The return force of a tool slide is set by screwing one end of a die spring in or out. Datum: the floor of a recess in the moving bracket, 16 mm across and 7.5 deep.

- Behind the floor is an M8 x 1 thread, 5.5 mm long, to the bracket's outer face. A lock nut 7 mm high goes there.
- The spring has 15.5 mm outside, 8 inside, a free length of 45 and 35 N/mm. Its far end rests on a hard shim 46.5 mm from the floor, and the shim comes 5 mm nearer at every stroke.
- The spring is slack at one end of the setting, is normally pressed in by 6.5 mm, and can go 2 further. It must not buckle or rub through its support.
- It is set from outside, with a hand key.
- Load: up to 475 N.
- Dry workshop; 600 a year, two per slide.

One turned piece does three jobs: thread, seat and mandrel. C45 can be hardened just where the spring rubs, on the nose; the rest stays tough and is nickel plated.

The collar is 15 mm across and 1.5 thick. On the recess floor it leaves exactly the free 45 mm, so the spring is slack. The nose is 7 mm in the 8 mm spring and 31 long. With everything screwed in and the stroke used up, 46.5 - 8.5 - 5 = 33 mm is left, and collar and nose take 32.5, so the tip stays 0.5 off the shim.

At the normal setting the thread has to pass 12 mm to the outer face and 7 of nut, so it is 19 mm long and ends flush. A 4 mm hexagon socket, broached 3.5 mm deep, takes the key. The roots at the thread relief and under the nose are rounded to 0.5 mm.

The model, in build123d:

```python
"""Spring guide. The collar's back is at z = 0; the thread points to -Z."""

from math import radians, tan
from typing import NamedTuple
from build123d import *

class Metric(NamedTuple):
    """A thread, with the hole and the counterbore for its ISO 4762 screw."""

    d: float
    pitch: float
    clear: float = 0
    sink: float = 0
    head_d: float = 0
    socket: float = 0

    @property
    def core(self):
        return round(self.d - self.pitch, 1)


M8_FINE = Metric(8, 1)
edge = 0.5  # edges and lead-ins, 45 degrees
drill_angle = 140
relief_r = 0.5  # root of a thread relief
stroke = 5
spring_free = 45
spring_preload, spring_reserve = 6.5, 2  # as set, and how much further it may go: the slide's two springs together give 455 and 595 N at home, 805 and 945 N at the stroke's end
plate_x = -14.5  # middle of the moving plate that holds the bracket, at home; it cancels out of every size here
bracket_x = -70
bracket_thick = 13
collar_sink_depth = 7.5
collar_d, collar_thick = 15, 1.5
guide_socket_af, guide_socket_depth, guide_pilot_d = 4, 3.5, 4.1
guide_nose_d, guide_tip_gap = 7, 0.5
lock_nut_height = 7
bracket_face_x = plate_x + bracket_x + bracket_thick / 2
bracket_back_x = bracket_face_x - bracket_thick
spring_fitted = spring_free - spring_preload
collar_x = bracket_face_x - collar_sink_depth + spring_preload
guide_nose_length = spring_fitted - spring_reserve - stroke - guide_tip_gap
guide_thread_length = collar_x - bracket_back_x + lock_nut_height
DOWN = (Align.CENTER, Align.CENTER, Align.MAX)


def on(points, z, way=1):
    """Places on a level face at z that looks up (1) or down (-1)."""
    return Locations(*[Plane((x, y, z), z_dir=(0, 0, way)) for x, y in points])


def drill_point(d):
    return d / 2 / tan(radians(drill_angle / 2))


def thread_relief(thread):
    """Diameter and width of the relief at a male thread's shoulder."""
    return round(thread.d - 1.6 * thread.pitch, 1), 2 * thread.pitch


def bore(d, depth, lead=0):
    """A plain hole with its lead-in, at the current places."""
    Cylinder(d / 2, depth, align=DOWN, mode=Mode.SUBTRACT)
    if lead:
        Cone(d / 2, d / 2 + lead, lead, align=DOWN, mode=Mode.SUBTRACT)


def drilled(d, depth):
    bore(d, depth)
    with Locations((0, 0, -depth)):
        Cone(0, d / 2, drill_point(d), align=DOWN, mode=Mode.SUBTRACT)


def stud(thread, length):
    """The half section of a threaded stud below z = 0, from its relief to its tip."""
    relief_d, relief_width = thread_relief(thread)
    r, root = thread.d / 2, relief_d / 2
    return [(root, 0), (root, -relief_width), (r, -relief_width - (r - root)), (r, -length + (r - root)), (root, -length)]


def round_relief(section, thread):
    fillet(section.vertices().sort_by_distance((thread_relief(thread)[0] / 2, 0, 0))[0], relief_r)


collar_r, nose_r, tip = collar_d / 2, guide_nose_d / 2, collar_thick + guide_nose_length
with BuildPart() as guide:
    with BuildSketch(Plane.XZ) as section:
        with BuildLine():
            Polyline((0, tip), (nose_r - edge, tip), (nose_r, tip - edge), (nose_r, collar_thick), (collar_r, collar_thick), (collar_r, 0),
                     *stud(M8_FINE, guide_thread_length), (0, -guide_thread_length), close=True)
        make_face()
        round_relief(section, M8_FINE)
        fillet(section.vertices().sort_by_distance((nose_r, collar_thick, 0))[0], relief_r)
    revolve(axis=Axis.Z)
    with BuildSketch(Plane.XY.offset(-guide_thread_length)):
        RegularPolygon(guide_socket_af / 2, 6, major_radius=False)
    extrude(amount=guide_socket_depth, mode=Mode.SUBTRACT)
    with on([(0, 0)], -guide_thread_length, -1):
        drilled(guide_pilot_d, guide_socket_depth + edge)

result = guide.part
```
